We need the plate that joins a cassette platform to the top of its lift frame and lets the platform be levelled to 0.2 mm over 200 mm.

Datum: the platform's centre and the frame's top face; mm.
- Frame: a wall 15 thick, its middle 52.5 in front of the centre. There it has M5 threads at x ±69 and ±87, and two 4 mm dowels at x ±78 standing 8 high. Ribs in front of it have M5 threads at x ±77.5, 75 in front of the centre.
- Platform: 250 square, underside 25 up. It rests on the tips of three M10 × 1 screws on a 114 radius, one at the front and two at the rear, each with a lock nut below your plate.
- A sensor housing hangs from the platform to below the frame's top, within 52 of the centre.
- Fixed bars stand at x ±137.

A cassette set down hard brings 60 N at the centre. The plate is lifted too, so save weight. 150 a year.

Three supports cannot rock, so the plate has three M10 × 1 threads for the levelling screws. The front one is 171 mm from the line of the rear pair; a sixth of a turn there corrects 1/6 × 200 / 171 = 0.2 mm over 200 mm.

It is milled from 12 mm aluminium 6061-T6 and hard-anodised. The outline is an octagon 250 mm across. Cutting 80 mm off each corner saves 0.4 kg and still leaves 5 mm of metal outside the rear threads. The 120 mm bore clears the sensor housing by about 8 mm.

The cassette stands 45 mm behind the frame's back edge and tries to tip the plate. The two screws on the ribs act 30 mm in front of that edge and can hold it alone, with 60 × 45 / 30 = 90 N between them from the cassette. All six heads are sunk 6 mm. One dowel enters a round hole and the other a slot, so their spacing need not match exactly.

The part in CadQuery (millimetres):

```python
"""Sub-plate. An octagon as wide as the platform, which stands on its three levelling screws."""

import cadquery as cq

SIDES = (-1, 1)
CLEARANCE = {3: 3.4, 4: 4.5, 5: 5.5, 6: 6.6}
COUNTERBORE = {3: 6.5, 4: 8, 5: 10, 6: 11}
edge_break = 0.5
close_fit = 0.02
dowel_slot = 1
rail_x = 77.5
axis_y = 105
frame_t, frame_y = 15, 45
frame_mid = frame_y + frame_t / 2
sub_plate_t, sub_plate_corner, sub_plate_r = 12, 80, 10
sub_plate_bore, sub_plate_screw_xs, sub_plate_screw_y = 120, (69, 87), 30
level_r = 114
level_angles = (270, 30, 150)
level_m = 10
platform_w = 250

screw_m, screw_sunk = 5, 6
screw_points = [
    (s * x, y - axis_y)
    for s in SIDES
    for x, y in [*[(x, frame_mid) for x in sub_plate_screw_xs], (rail_x, sub_plate_screw_y)]
]
dowel_d = 4
dowel_x, dowel_y = sum(sub_plate_screw_xs) / 2, frame_mid - axis_y
dowel_hole = dowel_d + close_fit

result = (
    cq.Workplane("XY")
    .rect(platform_w, platform_w)
    .extrude(sub_plate_t)
    .edges("|Z")
    .chamfer(sub_plate_corner)
    .edges("|Z")
    .fillet(sub_plate_r)
    .faces("|Z")
    .edges()
    .chamfer(edge_break)
    .faces(">Z")
    .workplane(origin=(0, 0, 0))
    .hole(sub_plate_bore)
    .polarArray(level_r, level_angles[0], 360, 3)
    .hole(level_m)  # M10 x 1
    .pushPoints(screw_points)
    .cboreHole(CLEARANCE[screw_m], COUNTERBORE[screw_m], screw_sunk)
    # A sliding fit for two dowels; the slot points at the hole, so that their pitch need not agree.
    .pushPoints([(-dowel_x, dowel_y)])
    .hole(dowel_hole)
    .pushPoints([(dowel_x, dowel_y)])
    .slot2D(dowel_slot + dowel_hole, dowel_hole)
    .cutThruAll()
)
```
